- Closes the top of a 50 mm air cylinder at up to 8 bar and stops its piston. Datum: the housing face it lies on, bore axis at x = y = 0, mm.
- It lies in a slot 69.5 wide, 60 long and 5 deep. An adapter plate passes over at z 5 and must not touch it.
- The piston, 49.6 across, must stop with its top at z -0.7. A screw head 10.5 across and 3.3 high stands on it.
- Air arrives from a 3 mm hole at 29, 0 and must spread over the piston.
- Threads M4 at ±23, ±24.5; a 3 mm pin at -27, -15 stands 2 high.
- Two air feeds at ±30, 18 pass through to M5 ports. An O-ring 5 x 1.5 round each, in a seat of the housing 8 across and 1.2 deep, seals against the cover.
- Switches of 4 mm slide in from above at ±14, -27.6.
- 600 a year, in coolant mist.

The cover is milled from 7075-T6 flat bar in two set-ups and anodised. At 4.9 thick it stays 0.1 under the adapter.

A low spigot, 49.9 across and 0.7 high, enters the bore and is the stop. Its middle is relieved by 0.5 over 44, so that air meets most of the piston at once. A pocket 13 across clears the screw head by 0.3 and leaves 2 of metal above it.

The air hole lies outside the bore, so the groove for the sealing ring runs round the bore and bulges round the hole in a lobe. A channel 3.175 wide and 1.5 deep joins the two inside that ring. The ring encloses about 2,345 mm², so 8 bar lifts with 1.9 kN, or 470 N a screw. Counterbores 3.1 deep sink low-head M4 screws. The single off-centre pin hole prevents fitting it back to front, with the channel away from the air. Notches of 4.2 let the switches in.

CAD program (OpenSCAD, mm):

```openscad
/*
Cylinder cover. z = 0 is the face that lies on the housing.

HEIGHT, SLOT_Z, FLOOR_Z and PISTON_Z count from the housing's far face, 72 below that.
*/

$fn = 192;

M5 = 5;
POINT = 140;  // angle of the drills' points
BREAK = 0.3;  // broken edges and mouths of holes
DEPTH = 60;
HEIGHT = 77;
SLOT_W = 69.5;  // the cover lies in this slot
SLOT_Z = HEIGHT - 5;
FEED_X = 30;  // ports in the cover, for a feed without hoses
FEED_Y = 18;
RISER_B_X = 29;  // the riser: the housing's 3 mm air hole, inside the cover's ring
CHANNEL_W = 3.175;  // in the cover, leads the riser's air over the piston
CHANNEL_DEPTH = 1.5;
SENSOR_X = 14;
SENSOR_D = 4.2;  // a switch still slides in it after anodising
SENSOR_Y = -DEPTH / 2 + 2.4;
JAW_STROKE = 12;
RAMP = 32;  // from the piston's axis
PISTON_STROKE = JAW_STROKE / tan(RAMP);
BORE = 50;
FLOOR_Z = 43;
FLOOR_GAP = 0.5;  // under the piston, jaws open
PISTON_GROOVE_W = 3.15;
BAND_GROOVE_W = 2.65;
LAND = 0.9;  // under and over the band
TOP_LAND = 1;
RING_GROOVE_Z = 2 * LAND + BAND_GROOVE_W;
PISTON_T = RING_GROOVE_Z + PISTON_GROOVE_W + TOP_LAND;
CORD = 1.5;
RING_SEAT = 0.8 * CORD;
RING_GROOVE_W = 1.984;  // of a stock cutter
COVER_RING_R = 26.75;  // the cover's ring runs round the bore, and round the riser in a lobe
LOBE_X = 22.3;
LOBE_R = 10;
COVER_W = SLOT_W - 0.2;
COVER_T = 4.9;  // just under the mounting face
PISTON_Z = FLOOR_Z + FLOOR_GAP + PISTON_STROKE;  // its underside, jaws closed
SPIGOT_D = BORE - 0.1;
SPIGOT_H = SLOT_Z - PISTON_Z - PISTON_T;  // stops the closing piston
RELIEF_D = 44;
RELIEF_DEPTH = 0.5;
HEAD_ROOM_D = 13;
HEAD_ROOM_DEPTH = 3.6;
NOTCH_W = SENSOR_D;  // lets a switch into its C-slot
COVER_SCREW_X = 23;
COVER_SCREW_Y = 24.5;
COVER_HOLE = 4.5;
COVER_BORE_D = 7.5;
COVER_BORE_DEPTH = 3.1;
PIN = [-27, -15];  // locates the cover, which won't seat with its channel away from the riser
PIN_D = 3;
PIN_L = 6;
PIN_DEPTH = 4;  // in the housing
PIN_HOLE = PIN_D + 0.1;  // in the cover
PIN_HOLE_DEPTH = PIN_L - PIN_DEPTH + 0.5;

eps = 0.01;

function pair(x, y = 0) = [[-x, y], [x, y]];
function corners(x, y) = [[-x, -y], [x, -y], [x, y], [-x, y]];

COVER_SCREWS = corners(COVER_SCREW_X, COVER_SCREW_Y);
FEEDS = pair(FEED_X, FEED_Y);

function point_length(d) = d / 2 / tan(POINT / 2);

module plate() {
    hull() {
        translate([-COVER_W / 2, -DEPTH / 2, 0])
            cube([COVER_W, DEPTH, COVER_T - BREAK]);
        translate([-COVER_W / 2 + BREAK, -DEPTH / 2 + BREAK, 0])
            cube([COVER_W - 2 * BREAK, DEPTH - 2 * BREAK, COVER_T]);
    }
}

// A slot between the centres of its ends
module slot(a, b, w) {
    hull()
        for (p = [a, b])
            translate(p) circle(d = w);
}

// The area within the cover's ring, grown by d
module ring_area(d) {
    hull() {
        circle(r = COVER_RING_R + d);
        translate([LOBE_X, 0]) circle(r = LOBE_R + d);
    }
}

// Cuts the ring's groove upward into the face at z = 0
module ring_groove() {
    translate([0, 0, -eps])
        linear_extrude(RING_SEAT + eps)
            difference() {
                ring_area(RING_GROOVE_W / 2);
                ring_area(-RING_GROOVE_W / 2);
            }
}

// A drilled hole with a broken mouth, upward from z = 0
module drill(d, depth) {
    rotate_extrude()
        polygon([
            [0, -eps],
            [d / 2 + BREAK + eps, -eps],
            [d / 2, BREAK],
            [d / 2, depth],
            [0, depth + point_length(d)]
        ]);
}

difference() {
    union() {
        plate();
        translate([0, 0, -SPIGOT_H])
            cylinder(d = SPIGOT_D, h = SPIGOT_H + eps);
    }

    for (p = pair(SENSOR_X, SENSOR_Y))
        translate([0, 0, -eps])
            linear_extrude(COVER_T + 2 * eps)
                slot(p, p - [0, DEPTH - NOTCH_W], NOTCH_W);
    ring_groove();
    translate(PIN) drill(PIN_HOLE, PIN_HOLE_DEPTH);

    // Spigot, relieved so that the air meets most of the piston at once, with room for the piston's screw
    translate([0, 0, -SPIGOT_H - eps]) {
        cylinder(d = RELIEF_D, h = RELIEF_DEPTH + eps);
        cylinder(d = HEAD_ROOM_D, h = HEAD_ROOM_DEPTH + eps);
        linear_extrude(CHANNEL_DEPTH + SPIGOT_H + eps)
            slot([0, 0], [RISER_B_X, 0], CHANNEL_W);
    }

    for (p = COVER_SCREWS)
        translate(p) {
            translate([0, 0, COVER_T - COVER_BORE_DEPTH])
                cylinder(d = COVER_BORE_D, h = COVER_BORE_DEPTH + eps);
            translate([0, 0, -eps])
                cylinder(d = COVER_HOLE, h = COVER_T + 2 * eps);
        }
    for (p = FEEDS)
        translate([p[0], p[1], -eps])
            cylinder(d = M5, h = COVER_T + 2 * eps);
}
```
